- Shuts the gear room on a robot's wrist fork and holds the outer ends of two gear shafts.
- Datum: x along the forearm, z from its centreline, y outward from its mid-plane.
- The fork's face is at y = 95, with a 0.5 mm gasket. Its outline is a belt round circles of radius 58 at (616, ±2) and (561, 0), and radius 50 at (462, 0). The rim is 11 mm wide.
- Seven M4 threads: (668.5, 0), (630, ±53), (556, ±52), (436.5, ±36.5). Two 4 mm dowels: (656.2, 35.7), (455.8, −44.1).
- Shafts at (561, 0) and (510, 0) end in bearings 22 × 7 and 16 × 5 mm, whose inner faces lie at y = 100. Gears turn up to y = 99.
- Peak bearing loads are about 750 and 230 N.
- Grease is pumped in and let out here through M8 fittings.
- Overspray, IP54; 1,500 a year.

Although called a cover, this piece is half of a gearbox, so position matters more than weight. It is gravity die cast in A356 and heat treated. Both bearing seats and both dowel holes are cut in one holding, so the shafts line up with their seats in the fork.

Inside the 11 mm rim a recess goes to y = 100, which clears the gears by 1 mm. Above it the roof is solid to y = 111. That thickness is for the bearings: the larger pocket is 8 mm deep and still leaves 3 mm of metal. Each seat is 0.3 mm deeper than its bearing is wide, so the cover can't clamp the shafts endways.

The seven screw heads sit in 13 mm counterbores, open to the side and below the flat outer face. Two threaded ports, spot-faced for their fittings, lie 90 mm apart along the room, on opposite sides of its centreline. The outside has 2° of draft and a 9 mm rounded edge.

The model, in CadQuery:

```python
"""Gear cover."""

import math
import cadquery as cq

FOREARM_LENGTH = 615
LEAD_IN = 0.5
SLIP = 0.03
BEARING_GRIP = 0.01
GASKET = 0.5  # oil-proof paper, drawn unsqueezed
CLEARANCE = {3: 3.4, 4: 4.5, 5: 5.5, 6: 6.6, 8: 9, 10: 11, 16: 18}


def polar(radius, angle, centre=(0, 0)):
    return centre[0] + radius * math.cos(math.radians(angle)), centre[1] + radius * math.sin(math.radians(angle))


def inset(outline, by):
    return [(u, v, r - by) for u, v, r in outline]


def on_rim(outline, by, picks):
    """Spots this far inside an outline, each given by the number of a circle and an angle on it."""
    return [polar(outline[k][2] - by, angle, outline[k]) for k, angle in picks]


SMALL_BEARING = (16, 5)  # outside, width
GEAR_CHEEK_FACE = 95
GEAR_COVER_FACE = 111
GEAR_COVER_SEAT = GEAR_CHEEK_FACE + GASKET
J5_OUTPUT_TEETH, J5_PINION_TEETH = 90, 18  # module 1
J5_SECOND_TEETH = 84
J5_SECOND = (FOREARM_LENGTH - (J5_PINION_TEETH + J5_OUTPUT_TEETH) / 2, 0)
J5_FIRST = (J5_SECOND[0] - (J5_PINION_TEETH + J5_SECOND_TEETH) / 2, 0)
GEAR_CHEEK = [(616, -2, 58), (616, 2, 58), (561, 0, 58), (462, 0, 50), (561, 0, 58)]
CHEEK_RIM = 11
GEAR_ROOF = 100
J5_SECOND_BEARING = (22, 7)
GEAR_COVER_SPOTS = [(668.5, 0), *on_rim(GEAR_CHEEK, 5.5, [(1, 75), (2, 95), (3, 125), (3, 235), (4, 265), (0, -75)])]
GEAR_COVER_SCREW, GEAR_COVER_GRIP = 4, 9
GEAR_COVER_DOWEL_SPOTS = on_rim(GEAR_CHEEK, 5.5, [(1, 40), (3, 262)])
GREASE_SPOTS = [(535, 26), (625, -26)]


def across(level):
    """The workplane at this level along y, with x and z as its axes; holes from it run toward +y."""
    return cq.Workplane("XZ", origin=(0, level, 0))


def belt(plane, outline):
    """A belt drawn anticlockwise round circles (u, v, radius)."""
    normals = []
    for a, b in zip(outline, outline[1:] + outline[:1]):
        heading = math.atan2(b[1] - a[1], b[0] - a[0])
        normals.append(math.degrees(heading - math.acos((a[2] - b[2]) / math.dist(a[:2], b[:2]))))
    wire = plane.moveTo(*polar(outline[0][2], normals[-1], outline[0]))
    for k, a in enumerate(outline):
        come, go = normals[k - 1], normals[k]
        turn = (go - come) % 360
        if k:
            wire = wire.lineTo(*polar(a[2], come, a))
        wire = wire.threePointArc(polar(a[2], come + turn / 2, a), polar(a[2], go, a))
    return wire.close()


# Blank: a drafted cover with a rounded outer edge, hollowed from the seat
pocket = belt(across(GEAR_COVER_SEAT), inset(GEAR_CHEEK, CHEEK_RIM)).extrude(GEAR_COVER_SEAT - GEAR_ROOF, taper=3)
cover = (
    belt(across(GEAR_COVER_SEAT), GEAR_CHEEK)
    .extrude(GEAR_COVER_SEAT - GEAR_COVER_FACE, taper=2)
    .faces(">Y")
    .edges()
    .fillet(9)
    .cut(pocket)
)

# Bearing seats in the roof, each with a lead-in
for spot, (outside, width) in [(J5_SECOND, J5_SECOND_BEARING), (J5_FIRST, SMALL_BEARING)]:
    cover = (
        cover.copyWorkplane(across(GEAR_ROOF))
        .pushPoints([spot])
        .cboreHole(outside - 4, outside - BEARING_GRIP, width + 0.3, depth=width + 1)
        .edges(cq.selectors.NearestToPointSelector((spot[0], GEAR_ROOF, spot[1])))
        .chamfer(LEAD_IN)
    )

# Cover screws, with their heads sunk from outside
cover = (
    cover.copyWorkplane(across(GEAR_CHEEK_FACE + GEAR_COVER_GRIP))
    .pushPoints(GEAR_COVER_SPOTS)
    .circle(13 / 2)
    .cutBlind(-8)
    .copyWorkplane(across(GEAR_CHEEK_FACE))
    .pushPoints(GEAR_COVER_SPOTS)
    .hole(CLEARANCE[GEAR_COVER_SCREW])
)

# Reamed dowel holes, with the end of the pilot drilling below
cover = (
    cover.copyWorkplane(across(GEAR_COVER_SEAT))
    .pushPoints(GEAR_COVER_DOWEL_SPOTS)
    .cboreHole(4 - 0.2, 4 + SLIP, 6, depth=7)
)

# Grease ports, spot faced from outside
cover = (
    cover.copyWorkplane(across(GEAR_COVER_FACE - 2))
    .pushPoints(GREASE_SPOTS)
    .circle(14 / 2)
    .cutBlind(-3)
    .copyWorkplane(across(GEAR_ROOF))
    .pushPoints(GREASE_SPOTS)
    .hole(8)
)

result = cover
```
